Design the lid of a pluggable optical module. It closes the case and carries its heat to a sink that presses on it. Sizes in mm; x runs from the cage mouth to the tip at 52.4, z up from the lower face.
- Upper face at z 8.5 in the cage, 18.35 wide, flat within 0.075.
- Cage stop: recess 10.6 wide, at least 1.2 deep, face at x 48.2.
- Lower shell: seam at z 6.2; inside half width 7.1 from x -1.2 and 8.0 from x 22; screw boss top at z 5.2, x 43.3.
- M1.6 x 6 screws there and at (-3.5, ±6.8).
- Two optical boxes, tops at z 6.7, x 0 to 16.5, up to 2.3 W; two 5 x 5 chips, tops at z 4.3, x 29, 0.55 W each. Gel of 6 W/mK fills the gaps.
- Board top at z 3.3, thickness ±0.1, to be held down.
- Latch arms slide along both sides, y 8.0 to 9.2, up to z 7.3. The cage's flaps lock against shoulders at x 18.6.
- Receptacle flanges 5 x 1 from x -6.9, axes z 4.0, y ±3.125; the 3.4 slots above their barrels need closing. A gasket 0.65 thick is squeezed into a gap of 0.5 in front of the flanges.
- 50,000 a year.

Heat and flatness decide this part. It is die-cast zinc, nickel plated, with the heat face skimmed after casting.

The roof is 1.0 thick. That leaves 0.8 of gel over the boxes: 2.3 W x 0.0008 / (6 x 14 x 5 mm²) = 4.4 K. A pedestal reaches down to z 5.1 so the lower chips get the same 0.8.

Two ribs, 0.75 thick beside the boxes, run down inside the lower shell to z 3.5. They locate the lid and stiffen it. Four pips, 0.35 high, bridge the last gap to the board and crush on it. A board 0.1 thin has its top at z 3.2, so pips that ended at the nominal z 3.3 would miss it by 0.1 and leave it loose. These reach down to z 3.15: they nip the thinnest board by 0.05 and crush by 0.25 on the thickest, with the ribs still 0.1 clear.

The stop recess is 1.4 deep, which leaves 0.9 of metal under it. At the front, half-round saddles close over the receptacles, and two hoods fill the slots above the barrels. Screw heads sit in 3.5 counterbores; the rear one lies 0.8 below the heat face, clear of the sink. The sides are cut back up to z 7.45 for the latch arms and open below, so the die needs no side slides.

CAD program (FreeCAD, mm):

```python
"""Top shell."""

import FreeCAD as App
import Part
from FreeCAD import Vector
from math import radians, tan

WIDTH, HEIGHT, TIP_X = 18.35, 8.5, 52.4
SIDE = WIDTH / 2
STOP_X, STOP_W, STOP_DEPTH = TIP_X - 4.2, 10.6, 1.4  # recess for the cage's stop tab
LATCH_X = STOP_X - 29.6  # shoulders for the cage's flaps
LEAD_OUT, LEAD_OUT_L = 0.25, 0.5  # a lifted flap rides over this bevel on the shoulder
LEAD_IN, LEAD_IN_L = 0.4, 0.7  # bevels that find the cage's mouth
CARD_T = 1.0
CARD_Z = 2.3
CARD_TOP = CARD_Z + CARD_T
PORT_PITCH = 6.25
AXIS_Z = 4.0
PORT_YS = (PORT_PITCH / 2, -PORT_PITCH / 2)  # transmit, receive
CATCH_X = -16.8
KEY_W = 3.4
KEY_TOP = 7.45
HOOD_L = 3
PORT_END, STUB_X = CATCH_X + 8.7, CATCH_X + 9.9
SEAM_Z, BODY_END, WALL, EDGE_R = 6.2, 44.8, 0.9, 0.3
DRAFT = 2
CORNER_R = 0.5
ROOM_R = 0.4
GAP = 0.1
NOSE_X = -18
NOSE_R = 0.6
PORT_TOP = 9.2
BROW_END, BROW_Z, CROWN_END, CROWN_Z = -6, 10.1, -1.2, 9.4
ROOF_Z, RIB_Z, RIB_W = 7.5, CARD_TOP + 2 * GAP, 0.75  # the top shell's roof and its two deep ribs, clear of the thickest board
PIP_XS, PIP_Y, PIP_D, PIP_Z = (24.5, 41.5), 7.5, 0.5, CARD_TOP - 0.15  # they pinch even a thin board's edges on the ledge, and crush on a thick one
SADDLE_END, SADDLE_SIDE = -5, 6.5
NECK_SIDE, OPTICS_X, OPTICS_SIDE, BAY_X, BAY_SIDE = 5.3, -1.2, 7.1, 22, 8  # rooms; the units fit wherever they focus
LEDGE_SIDE, END_WALL, TRACK_RELIEF = 7.3, 2, 0.4  # the end walls stay clear of the board's tracks
CLEAR_D = 1.8
COUNTERBORE_D = 3.5
FRONT_SCREWS, FRONT_SEAT = [(-3.5, 6.8), (-3.5, -6.8)], 7.9
REAR_SCREW, REAR_SEAT, BOSS_D, BOSS_Z = (43.3, 0), 6.4, 3.0, 5.2
SHEET = 0.3
PLAY = 0.15
STROKE = 1.6
PUNCH_R = 0.2
ARM_Y = 9.0
ARM_Z = HEIGHT / 2
ARM_H = 6.1
JOG = 0.8
RAMP_END, RAMP_H = 20.9, 2.2
WINDOW_X, WINDOW_L, WINDOW_H = 5.7, 7, 3.7
LUG_END = WINDOW_X + WINDOW_L - STROKE
GROOVE_SIDE, GROOVE_Z, GROOVE_TOP = ARM_Y - SHEET / 2 - PLAY, ARM_Z - ARM_H / 2 - PLAY, ARM_Z + ARM_H / 2 + PLAY
DIP_SIDE = ARM_Y - JOG - SHEET / 2 - GAP / 2  # backs the ramp as it lifts a flap
FLANGE_D = 5
FLANGE_L = 1
NECK_D = 4
CASE_D = 2.9
BOX_H = 5.4
BOARD_W = 15.5
CHIP_X = 29
CHIP = 5
CHIP_H = 1
RING_GAP = 0.5
RING_LEAD = 0.15
GEL_T = ROOF_Z - AXIS_Z - BOX_H / 2


def block(x0, x1, y0, y1, z0, z1):
    """A box between limits."""
    return Part.makeBox(x1 - x0, y1 - y0, z1 - z0, Vector(x0, y0, z0))


def prism(points, depth):
    """A polygon extruded along a vector."""
    return Part.Face(Part.makePolygon(points + points[:1])).extrude(depth)


def lean(height, angle):
    return height * tan(radians(angle))


def outline(x0, x1, y0, y1, z, r):
    """A level rectangle, with rounded corners if r is not zero."""
    if r == 0:
        return Part.makePolygon([Vector(x0, y0, z), Vector(x1, y0, z), Vector(x1, y1, z), Vector(x0, y1, z), Vector(x0, y0, z)])
    corners = ((x1 - r, y1 - r, 0), (x0 + r, y1 - r, 90), (x0 + r, y0 + r, 180), (x1 - r, y0 + r, 270))
    arcs = [Part.makeCircle(r, Vector(x, y, z), Vector(0, 0, 1), a, a + 90) for x, y, a in corners]
    edges = []
    for arc, following in zip(arcs, arcs[1:] + arcs[:1]):
        edges += [arc, Part.makeLine(arc.valueAt(arc.LastParameter), following.valueAt(following.FirstParameter))]
    return Part.Wire(edges)


def pad(x0, x1, y0, y1, z0, z1, taper=DRAFT, r=CORNER_R):
    """A drafted block with rounded corners, from its root at z0 to z1."""
    inset = lean(abs(z1 - z0), taper)
    root = outline(x0, x1, y0, y1, z0, r)
    tip = outline(x0 + inset, x1 - inset, y0 + inset, y1 - inset, z1, max(r - inset, 0))
    return Part.makeLoft([root, tip], True, True)


def stud(x, y, r, z0, z1, taper=DRAFT):
    """A drafted round, from its root at z0 to z1."""
    height = abs(z1 - z0)
    return Part.makeCone(r, r - lean(height, taper), height, Vector(x, y, z0), Vector(0, 0, z1 - z0))


def both_sides(shape):
    return shape.fuse(shape.mirror(Vector(0, 0, 0), Vector(0, 1, 0)))


def rooms(steps, end, mouth, floor):
    """Drafted rooms in a row, each given by the x where it begins and its half width."""
    cores = [pad(x0, end, -side, side, mouth, floor, r=0) for x0, side in steps]
    core = cores[0].multiFuse(cores[1:]).removeSplitter()
    return core.makeFillet(ROOM_R, [e for e in core.Edges if e.CenterOfMass.z > mouth + GAP])


def arm_grooves():
    """The room of the slider's arms and the cage's flaps in the sides of both shells."""
    lug = block(WINDOW_X, LUG_END, GROOVE_SIDE - 1, GROOVE_SIDE + 2,
                ARM_Z - WINDOW_H / 2 + PLAY, ARM_Z + WINDOW_H / 2 - PLAY)  # stop lug
    lug = lug.makeFillet(PUNCH_R, [e for e in lug.Edges if e.BoundBox.YLength > 1])
    lead_out = prism([Vector(LATCH_X, SIDE - LEAD_OUT, GROOVE_Z), Vector(LATCH_X + LEAD_OUT_L, SIDE, GROOVE_Z),
                      Vector(LATCH_X, SIDE, GROOVE_Z)], Vector(0, 0, GROOVE_TOP - GROOVE_Z))
    groove = block(NOSE_X, LATCH_X, GROOVE_SIDE, GROOVE_SIDE + 1, GROOVE_Z, GROOVE_TOP).cut(lug)
    groove = groove.fuse(block(LUG_END, LATCH_X, DIP_SIDE, DIP_SIDE + 1 + JOG, GROOVE_Z, GROOVE_TOP))
    groove = groove.fuse(block(LATCH_X, RAMP_END + 2 * GAP, DIP_SIDE, DIP_SIDE + 1 + JOG,
                               ARM_Z - RAMP_H / 2 - PLAY, ARM_Z + RAMP_H / 2 + PLAY))
    return both_sides(groove.fuse(lead_out))


def lead_ins(x):
    """The bevels on both sides of an end that enters the cage."""
    return both_sides(prism([Vector(x - LEAD_IN_L, SIDE, 0), Vector(x, SIDE - LEAD_IN, 0), Vector(x, SIDE, 0)],
                            Vector(0, 0, BROW_Z)))


def receptacle_seats():
    """The room of both receptacles and their gasket in the saddles, with ramps that squeeze the gasket as they go in."""
    front, rear = STUB_X - RING_GAP, STUB_X + FLANGE_L
    y, r = PORT_PITCH / 2, (FLANGE_D + GAP) / 2
    low, high = AXIS_Z - r, AXIS_Z + r
    slot = Part.Wire([
        Part.Arc(Vector(front, y, low), Vector(front, y + r, AXIS_Z), Vector(front, y, high)).toShape(),
        Part.makeLine(Vector(front, y, high), Vector(front, -y, high)),
        Part.Arc(Vector(front, -y, high), Vector(front, -y - r, AXIS_Z), Vector(front, -y, low)).toShape(),
        Part.makeLine(Vector(front, -y, low), Vector(front, y, low)),
    ])
    seats = Part.Face(slot).extrude(Vector(rear - front, 0, 0))
    for x0, x1, d in ((PORT_END - 1, STUB_X, CASE_D + 2 * GAP), (STUB_X, SADDLE_END + 1, NECK_D + GAP)):
        for port_y in PORT_YS:
            seats = seats.fuse(Part.makeCylinder(d / 2, x1 - x0, Vector(x0, port_y, AXIS_Z), Vector(1, 0, 0)))
    profile = [(front - RING_LEAD, AXIS_Z), (front, AXIS_Z - RING_GAP), (rear, AXIS_Z - RING_GAP),
               (rear + RING_LEAD, AXIS_Z), (rear, AXIS_Z + RING_GAP), (front, AXIS_Z + RING_GAP)]
    ramps = prism([Vector(x, (PORT_PITCH + FLANGE_D) / 2, z) for x, z in profile], Vector(0, -PORT_PITCH - FLANGE_D, 0))
    return seats.fuse(ramps)


profile = [(PORT_END, SEAM_Z), (TIP_X, SEAM_Z), (TIP_X, HEIGHT - LEAD_IN), (TIP_X - LEAD_IN_L, HEIGHT), (CROWN_END, HEIGHT),
           (CROWN_END, CROWN_Z), (BROW_END, CROWN_Z), (BROW_END, BROW_Z), (PORT_END + lean(BROW_Z - SEAM_Z, 1), BROW_Z)]
shell = prism([Vector(x, SIDE, z) for x, z in profile], Vector(0, -WIDTH, 0))
brow_edges = [e for e in shell.Edges if abs(e.CenterOfMass.z - BROW_Z) < GAP]
shell = shell.makeFillet(NOSE_R, [min(brow_edges, key=lambda e: e.CenterOfMass.x)])
shell = shell.makeFillet(EDGE_R, [e for e in shell.Edges if abs(e.CenterOfMass.z - HEIGHT) < GAP
                                  and abs(e.CenterOfMass.y) > SIDE - GAP])
shell = shell.cut(arm_grooves()).cut(lead_ins(TIP_X))

# hoods that close the ports' slots over the receptacles
for y in PORT_YS:
    shell = shell.fuse(pad(PORT_END - HOOD_L, PORT_END + 1, y - KEY_W / 2 + GAP / 2, y + KEY_W / 2 - GAP / 2,
                           KEY_TOP, PORT_TOP, taper=1))

# saddle, the ribs that stiffen the shell inside both seams, and the end wall
for x0, x1, side, z in ((PORT_END, SADDLE_END - GAP, SADDLE_SIDE - GAP, AXIS_Z + GAP / 2),
                        (OPTICS_X + CORNER_R, BAY_X + 1, OPTICS_SIDE - GAP, RIB_Z),
                        (BAY_X + GAP, BODY_END - GAP, BAY_SIDE - GAP, RIB_Z)):
    shell = shell.fuse(pad(x0, x1, -side, side, SEAM_Z, z))
shell = shell.removeSplitter()
steps = [(SADDLE_END, NECK_SIDE), (OPTICS_X, OPTICS_SIDE - GAP - RIB_W), (BAY_X + WALL, LEDGE_SIDE - GAP)]
shell = shell.cut(rooms(steps, BODY_END - END_WALL, RIB_Z, ROOF_Z))
for side, z in ((LEDGE_SIDE - 2 * GAP, CARD_TOP + TRACK_RELIEF), (BOSS_D / 2 + GAP, BOSS_Z)):
    shell = shell.cut(block(BODY_END - END_WALL - 1, BODY_END, -side, side, CARD_TOP, z))
shell = shell.multiFuse([stud(x, s * PIP_Y, PIP_D / 2, RIB_Z, PIP_Z, taper=30) for x in PIP_XS for s in (1, -1)])
shell = shell.cut(receptacle_seats())

# pedestal over the retimers
half = CHIP / 2 + GAP
shell = shell.fuse(pad(CHIP_X - half, CHIP_X + half, -BOARD_W / 2, BOARD_W / 2,
                       ROOF_Z, CARD_TOP + CHIP_H + GEL_T, r=0))

# stop recess and screw seats
shell = shell.cut(block(STOP_X, TIP_X + 1, -STOP_W / 2, STOP_W / 2, HEIGHT - STOP_DEPTH, HEIGHT))
shell = shell.fuse(stud(*REAR_SCREW, COUNTERBORE_D / 2 + WALL, ROOF_Z, BOSS_Z))
for places, seat in ((FRONT_SCREWS, FRONT_SEAT), ([REAR_SCREW], REAR_SEAT)):
    for x, y in places:
        shell = shell.cut(stud(x, y, COUNTERBORE_D / 2, seat, BROW_Z, taper=-DRAFT))
        shell = shell.cut(Part.makeCylinder(CLEAR_D / 2, BROW_Z, Vector(x, y, 0)))

result = shell.removeSplitter()
Part.show(result)
```
